Please design the insulator that brings three motor phases out through the housing's top. It holds three flat tabs and guides the plug that comes down on them.

Datum: centre of the housing's window at its top face; x towards the shaft's output end, z up; mm.

- Window 16 across by 7.6 along x, corner radius 2.5, top edge chamfered 0.3. The wall is 2.5 thick in the middle and 3.0 at y ±5.
- Tabs 2.8 x 0.8, broad side along x, at x 0.5, y 0 and ±5. They come from below, stop with a shoulder at z 0, which runs from x -2.8 to 2.5, and end at z 8.2.
- Plug: 6 along x by 14.8, centred on x 0.5, lower end at z 1.4. From z 4.2 up, an arm 12.8 wide leaves it towards +x.
- The cable outlet's gasket lies on the housing from x -3.9 backwards.
- Resin is cast against the underside later.

Inverter supply with 310 V peaks, 8.5 A at most, 100 °C. It must not feed a fire. 100,000 a year.

It has to insulate at 100 °C beside live tabs, so it is moulded in flame-retardant PBT with 30 % glass.

A 1.2 mm floor lies on the housing in front of the window and at its two ends. At the rear it stops at x -3.7, clear of the gasket but 0.1 mm short of the window's wall and 0.4 mm short of its chamfered top edge, so that gap must be taped before the resin is cast. The tape sticks where the gasket will lie, so it must be peeled off cleanly once the resin has set. Its slots are 2.76 mm long for 2.8 mm tabs, which hold by their press fit until the resin sets. The tabs stand 4.2 mm apart, face to face.

A skirt, 0.85 mm thick, lines the window with 0.1 mm of play. It goes 3 mm down, as deep as the wall at the outer tabs; the resin covers the metal below it.

Above the floor, 1 mm walls form a shroud with 0.2 mm of play on all four sides of the plug. They end at z 9, 0.8 mm above the tabs, so the plug is guided on all four sides before it touches them. The side towards +x has an opening for the plug's arm, which also means the plug enters one way only. Open over its full 15.2 mm, this side would let the plug come down too far towards +x and miss the tabs. So it has a lip at each end, from x 3.7 to 4.7 and up to z 9, that reaches 1 mm in from the end wall and leaves 13.2 mm for the 12.8 mm arm. The shroud's walls have 0.6 degrees of draft, and the mould opens straight up and down. The skirt has the same 0.6 degrees on both faces, as its 3 mm would drag in the mould without draft. It thins downwards, which takes 0.03 mm off each face at its lower end and leaves 0.79 mm there.

The model, in build123d:

```python
"""Phase socket. x = 0 lies 9.1 mm from the window's centre, towards the shaft's output end; y and z are the brief's."""

from build123d import *

RIB_DRAFT = 0.6
POWER_AT = -56.7
WINDOW_AT = -65.8
WINDOW_W = 16
WINDOW_L = 7.6
WINDOW_R = 2.5
TAB_AT = -8.6
TAB_W = 2.8
TAB_T = 0.8
TAB_PITCH = 5
TAB_FIT = 0.04
TAB_WAYS = {"W": -TAB_PITCH, "U": 0, "V": TAB_PITCH}
PHASE_PLUG = (6, 14.8)
PHASE_PLAY = 0.2
PHASE_WALL = 1
SADDLE_LINK = 12.8  # the width of the plug's arm
SOCKET_FLOOR, SHROUD_TOP, SKIRT_L, SKIRT_WALL, SKIRT_PLAY = 1.2, 9, 3, 0.85, 0.1
ABOVE = (Align.CENTER, Align.CENTER, Align.MIN)


def skirt_outline(inset):
    """The phase socket's skirt in the housing's window, or a line so far inside it."""
    inset += SKIRT_PLAY
    with BuildSketch(mode=Mode.PRIVATE) as sketch, Locations((WINDOW_AT - POWER_AT, 0)):
        RectangleRounded(WINDOW_L - 2 * inset, WINDOW_W - 2 * inset, WINDOW_R - inset)
    return sketch.sketch


long, wide = (size + 2 * PHASE_PLAY for size in PHASE_PLUG)
with BuildPart() as socket:
    with BuildSketch(), Locations((TAB_AT, 0)):
        RectangleRounded(long + 2 * PHASE_WALL, wide + 2 * PHASE_WALL, PHASE_WALL)
    extrude(amount=SHROUD_TOP, taper=RIB_DRAFT)
    with BuildSketch(Plane.XY.offset(SOCKET_FLOOR)), Locations((TAB_AT, 0)):
        Rectangle(long, wide)
    extrude(amount=SHROUD_TOP, taper=-RIB_DRAFT, mode=Mode.SUBTRACT)
    with BuildSketch(Plane.XY.offset(SOCKET_FLOOR)), Locations((TAB_AT + long, 0)):  # the arm's way out, between two lips
        Rectangle(2 * long, SADDLE_LINK + 2 * PHASE_PLAY)
    extrude(amount=SHROUD_TOP, taper=-RIB_DRAFT, mode=Mode.SUBTRACT)
    # the skirt thins downwards, to leave the mould
    extrude(skirt_outline(0), amount=-SKIRT_L, taper=RIB_DRAFT)
    extrude(skirt_outline(SKIRT_WALL), amount=-SKIRT_L, taper=-RIB_DRAFT, mode=Mode.SUBTRACT)
    with Locations(*[(TAB_AT, y) for y in TAB_WAYS.values()]):
        Box(TAB_W - TAB_FIT, TAB_T, SOCKET_FLOOR, align=ABOVE, mode=Mode.SUBTRACT)

result = socket.part
```
